A hot-swap drive tray needs a front that closes on the bay's face at y = 23 mm (opening 105.6 wide, bays at 112.2 × 27.4 pitch), lets cooling air in, and is held between a steel shelf with its top at z = 1.2 and a spring-steel plate at z = 26.0 to 26.4; the shelf's side arms stand 102 apart inside, and the plate's flanges within them leave 101 for the bezel; the shelf has 3.2 × 2.2 slots, and the plate windows ending at y = 17.2, at x = -25.6 and 18.5, y = 16.1. All sizes run from the tray's centreline, its screen's back and its underside. A lever 12 high, centred on z = 13.2, turns on a 4 mm pin at (-45, 15.5), shuts with its back at y = 22 under a 25 N push, and carries a hook 7.6 high that needs a keeper at x = 22.5 for a catch pulling 120 N at y = 10.7 and swings to x = 34.1; rivet tails reach in to x = ±48 at y = 13, z = 22, and plastics must be UL 94 V-0.

Air ways, a keeper and a lever's room in one piece point to an injection moulding; PC-ABS V-0 suits a visible front. The rim is 108.4 × 26.4, so it laps the bay's face by 1.4 a side and stays clear of its neighbours.

Behind it a skirt fills the space between shelf and plate and backs the plate's fingers. Two lugs above and two below stand in the windows and slots with 0.1 of play toward the front, so the bezel needs no screws once the sheets are joined. The lugs lie across the pull and need slides.

Fins 1.5 thick, mostly at 10 pitch, divide the air ways. The one at x = 22.5 is cut back to 4 deep and becomes the keeper; the next fin stands 15 away, to let the hook swing. The fin at x = 12.5 stops the lever at y = 22. The skirt's upper corners are cut away for the front rivets, and a slot 4.6 wide clears the pivot pin.

The model, in CadQuery:

```python
"""Bezel."""

import cadquery as cq

HALF = 102 / 2                                          # inside face of an arm
DRIVE_H = 26.1
PLAY, FIT = 0.3, 0.1                                    # clearances: one that outlasts two pieces' tolerances, and that of a close seat
HEIGHT, DEPTH = DRIVE_H + PLAY, 23                      # the drive is flush with the finger plate, and lies just inside the shelf
PIVOT = (-45, 15.5)
DRAFT = 1
T = 1.2
ST = 0.4
SR = 4 * ST                                             # the least inside radius of spring strip
FINGER_PITCH = 14.7
FINGER_ROOTS = [(-43.2 + FINGER_PITCH * i, 5.7) for i in range(6)]
LUG_FINGERS = (1, 4)
LUG_TO = 17.2
BEZEL_W, BEZEL_D, SKIRT_Y = 108.4, 5, 11
LUG_W, LUG_L, LUG_CORNER, LUG_SHIFT = 3, 2, 0.5, 2.9    # shift: from the finger's root
BEZEL_WALL, SKIRT_W, SKIRT_WALL = 2, 100.2, 1.6
FIN, FIN_PITCH, KEEPER_D = 1.5, 10, 4                   # each fin stands in line with a web of the perforated screen behind it
RIVET_ROOM = (44.5, 15.3, 19.2)                         # the skirt's upper corners are cut back to this x, y and z
LEVER_H = 12
LEVER_BACK = 6.5
LATCH_AT = (67.5, 10)
PIN_D = 4
MID = HEIGHT / 2
SLOT_H = LEVER_H + 2 * PLAY
SKIRT_LOW, SKIRT_TOP = T, HEIGHT - ST
LUG_XS, LUG_Y = [FINGER_ROOTS[i][0] + LUG_SHIFT for i in LUG_FINGERS], LUG_TO - FIT - LUG_L / 2
KEEPER_X = PIVOT[0] + LATCH_AT[0]                       # the fin that the latch hooks behind
FIN_XS = [KEEPER_X + FIN_PITCH * i for i in (*range(-5, 1), 1.5)]


def across(y, x=0, z=0):
    """A workplane across the tray at y, with x and z as its axes; it faces the rear."""
    return cq.Workplane("XZ", origin=(x, y, z))


def rounded(width, height, radius):
    """A rectangle with rounded corners"""
    return cq.Sketch().rect(width, height).vertices().fillet(radius)


def bezel_vents():
    """The air ways between the fins, drawn from the rear; the hook passes through the wide one"""
    low, high, end = SKIRT_LOW + SKIRT_WALL, SKIRT_TOP - SKIRT_WALL, SKIRT_W / 2 - SKIRT_WALL
    fins = FIN_XS + [end + FIN / 2]
    cells = [(a + FIN / 2, b - FIN / 2, low, high) for a, b in zip(fins, fins[1:])]
    cells += [(-end, fins[0] - FIN / 2, *zs) for zs in ((low, MID - SLOT_H / 2 - FIN), (MID + SLOT_H / 2 + FIN, high))]
    vents = cq.Workplane()
    for x0, x1, z0, z1 in cells:
        vents = vents.union(
            across(SKIRT_Y, (x0 + x1) / 2, (z0 + z1) / 2)
            .placeSketch(rounded(x1 - x0, z1 - z0, 0.6))
            .extrude(SKIRT_Y - DEPTH - BEZEL_WALL, taper=DRAFT / 2)
        )
    return vents


def bezel_channel():
    """The lever's room, drawn from the front. The fin before the keeper stops the lever; at the hinge the room runs right through"""
    stop, keeper = PIVOT[1] + LEVER_BACK, KEEPER_X - FIN_PITCH / 2
    steps = [(-BEZEL_W, FIN_XS[0] - FIN / 2, SKIRT_Y), (-BEZEL_W, keeper - FIN_PITCH, stop - 2 * PLAY), (-BEZEL_W, keeper + FIN_PITCH, stop),
             (keeper, keeper + FIN_PITCH, SKIRT_Y + KEEPER_D)]
    channel = cq.Workplane()
    for left, right, floor in steps:
        channel = channel.union(
            across(DEPTH + BEZEL_D, (left + right) / 2, MID)
            .rect(right - left, SLOT_H + 2 * FIT)
            .extrude(DEPTH + BEZEL_D - floor, taper=DRAFT / 2)
        )
    return channel


# Rim
bezel = (
    across(DEPTH, z=MID)
    .placeSketch(rounded(BEZEL_W, HEIGHT, 0.8))
    .extrude(-BEZEL_D, taper=DRAFT)
    .faces(">Y").edges().fillet(0.5)
)

# The grille is sunk in it
bezel = bezel.cut(
    across(DEPTH + BEZEL_D, z=MID)
    .placeSketch(rounded(BEZEL_W - 2 * BEZEL_WALL, HEIGHT - 2 * BEZEL_WALL, 1))
    .extrude(BEZEL_D - BEZEL_WALL, taper=DRAFT)
)

# Skirt: it fills the room between shelf and finger plate, backs the fingers, and has lugs that stand in both
bezel = bezel.union(
    across(DEPTH, z=(SKIRT_LOW + SKIRT_TOP) / 2)
    .placeSketch(rounded(SKIRT_W, SKIRT_TOP - SKIRT_LOW, SR))
    .extrude(DEPTH - SKIRT_Y, taper=DRAFT / 2)
)
for root, top in ((SKIRT_TOP - PLAY, HEIGHT), (SKIRT_LOW + PLAY, FIT)):
    bezel = bezel.union(
        cq.Workplane("XY", origin=(0, 0, root))
        .pushPoints([(x, LUG_Y) for x in LUG_XS])
        .placeSketch(rounded(LUG_W, LUG_L, LUG_CORNER))
        .extrude(top - root, taper=2 * DRAFT)
    )

# Room for the front rivets and the pivot pin
x, y, z = RIVET_ROOM
bezel = bezel.cut(
    across(SKIRT_Y)
    .pushPoints([(s * (x + HALF) / 2, (z + HEIGHT) / 2) for s in (1, -1)])
    .rect(HALF - x, HEIGHT - z)
    .extrude(SKIRT_Y - y, taper=DRAFT)
)
bezel = bezel.cut(
    cq.Workplane("XY", origin=(PIVOT[0], SKIRT_Y, 0))
    .slot2D(2 * (PIVOT[1] - SKIRT_Y) + PIN_D + 2 * PLAY, PIN_D + 2 * PLAY, 90)
    .extrude(HEIGHT)
)
bezel = bezel.cut(bezel_vents()).cut(bezel_channel())

result = bezel
```
